Under the wrist of a milling robot, a loop of cable winds and unwinds as the joint bends. The cap that closes this space is a separate part.

Measure from the fork's round end face, 266 mm across, positive outward. The face has a 228 mm bore, 6 mm deep, and can be tapped outside it. The cable loop needs clear space out to 96 mm radius, up to 20 mm beyond the face. It must not rub on edges.

The wrist works right beside clamps and workpieces, so stay within 35 mm of the face. Chips and coolant hit the cap directly; the robot's flat joints, this one too, are sealed with liquid gasket. It is removed whenever the bearing behind it is serviced. Plan on 40 a year.

Everything about this part is round, and it is small enough to turn from solid bar, which needs no casting pattern. It is made of 6061-T6 aluminium and painted.

It stands 29 mm beyond the face. The inside is 24 mm deep and narrows on a cone from 216 to 190 mm. At 20 mm depth that still leaves a radius of nearly 98 mm for the cable loop, and the smooth cone has no step for the cable to rub on. The end wall is 5 mm thick.

Outside, a second cone runs from 266 down to 222 mm, which takes away the corner that would meet a clamp first.

A 5 mm spigot, 0.1 mm smaller than the fork's bore, centres the cap by hand. Eight M5 screws on a 246 mm circle hold it. Their heads are sunk into the cone until 6 mm of metal remains under them, so short screws do and no head stands out.

CAD program (build123d, mm):

```python
"""Wrist cap."""

import math
from typing import NamedTuple
from build123d import *

class Bolts(NamedTuple):
    """A pattern of screws; grip lies between the heads and the tapped face."""
    size: int
    length: int
    grip: float
    spots: tuple
    kind: str = "Cap screw"


class Holes(NamedTuple):
    """Like holes, which run down the z of at."""
    at: Location
    spots: tuple
    d: float
    depth: float
    thread: float = 0
    pitch: float = 0
    thread_depth: float = 0
    sink_d: float = 0
    sink: float = 0
    ream: bool = False
    mouth: float = 0


class Turned(NamedTuple):
    """A round piece from z = start: steps of (diameter, z where the step ends), with the end diameter on a cone."""
    start: float
    outside: tuple
    inside: tuple = ()


def polar(radius, angle):
    return radius * math.cos(math.radians(angle)), radius * math.sin(math.radians(angle))


def ring(circle, count, start=0):
    return tuple(polar(circle / 2, start + 360 * k / count) for k in range(count))


def play(d):
    """The clearance of a spigot in a milled seat, which outlasts the scatter of both."""
    return WIDE_PLAY if d > 300 else WIDE_PLAY / 2


def eased(d):
    return d - play(d)


CLEARANCE = {3: 3.4, 4: 4.5, 5: 5.5, 6: 6.6, 8: 9, 10: 11, 12: 13.5, 16: 17.5}
COUNTERBORE = {5: 10, 6: 11, 8: 15, 10: 17.5, 12: 20, 16: 26}
LEAD_IN = 0.8
WIDE_PLAY = 0.2
CAP_RADIUS = 133
CAP_SEAM = -205
CAP_BOTTOM = -234
CAP_BOLTS, CAP_WALL, CAP_SPIGOT = Bolts(5, 16, 6, ring(246, 8, 22.5)), 5, 228


def up(z):
    return Pos(0, 0, z)


def outline(corners):
    """A polygon; a corner's third number is its radius, or if negative its chamfer."""
    with BuildSketch() as sketch:
        with BuildLine():
            Polyline([corner[:2] for corner in corners], close=True)
        make_face()
        for x, y, size in (corner for corner in corners if len(corner) == 3):
            (fillet if size > 0 else chamfer)(sketch.vertices().sort_by_distance((x, y, 0))[0], abs(size))
    return sketch.sketch


def spun(corners):
    """The outline of (radius, z) corners, revolved about z."""
    with BuildPart() as body:
        revolve(Plane.XZ * outline(corners), Axis.Z)
    return body.part


def cleared(at, bolts, through, under_head=None):
    """Clearance holes from the face at; counterbored where less than the wall lies under the heads."""
    sink = max(through - (under_head or bolts.grip), 0)
    return Holes(at, bolts.spots, CLEARANCE[bolts.size], through + 1, sink_d=COUNTERBORE[bolts.size] if sink else 0, sink=sink)


def drill(groups):
    """Cuts the holes out of the part that is being built."""
    tools = []
    for holes in groups:
        r, wide = holes.d / 2, max(holes.thread, holes.d) / 2
        corners = [(0, 0.5), (wide, 0.5)]
        if holes.sink:
            corners = [(0, 0.5), (holes.sink_d / 2, 0.5), (holes.sink_d / 2, -holes.sink), (wide, -holes.sink)]
        if holes.mouth:
            corners = [(0, 0.5), (holes.mouth / 2 + 0.5, 0.5), (wide, wide - holes.mouth / 2)]
        if holes.thread:
            corners += [(wide, -holes.thread_depth), (r, -holes.thread_depth)]
        tool = spun([*corners, (r, -holes.depth), (0, -holes.depth - 0.6 * r * (not holes.ream))])
        tools += [holes.at * Pos(*spot) * tool for spot in holes.spots]
    add(tools, mode=Mode.SUBTRACT, clean=False)


def contour(start, steps, side):
    """The (radius, z) corners of a turned outside (side 1) or inside (side -1), with a lead-in on each edge, but none where a cone ends."""
    corners, z0 = [], start
    for k, (d, z1, *taper) in enumerate(steps):
        r, lip = d / 2, d / 2 - side * LEAD_IN
        first, last = (d > 0 and (not 0 <= n < len(steps) or side * (d - steps[n][0]) > 2 * LEAD_IN) for n in (k - 1, k + 1))
        corners += [(lip, z0), (r, z0 + LEAD_IN)] if first else [(r, z0)]
        corners += [(taper[0] / 2, z1)] if taper else [(r, z1 - LEAD_IN), (lip, z1)] if last else [(r, z1)]
        z0 = z1
    return list(dict.fromkeys(corners))


def turned(shape):
    inside = shape.inside or ((0, shape.outside[-1][1]),)
    return spun(contour(shape.start, shape.outside, 1) + contour(shape.start, inside, -1)[::-1])


CAP_DEPTH = CAP_SEAM - CAP_BOTTOM
WRIST_CAP = Turned(-5, ((eased(CAP_SPIGOT), 0), (2 * CAP_RADIUS, 5), (2 * CAP_RADIUS, CAP_DEPTH, 222)), ((216, 6), (216, CAP_DEPTH - CAP_WALL, 190), (0, CAP_DEPTH)))
WRIST_CAP_HOLES = [cleared(up(CAP_DEPTH), CAP_BOLTS, CAP_DEPTH)]
shape = WRIST_CAP
holes = WRIST_CAP_HOLES
gaps = ()

with BuildPart() as piece:
    add(turned(shape))
    if gaps:
        add(gaps, mode=Mode.SUBTRACT)
    if holes:
        drill(holes)

result = piece.part
```
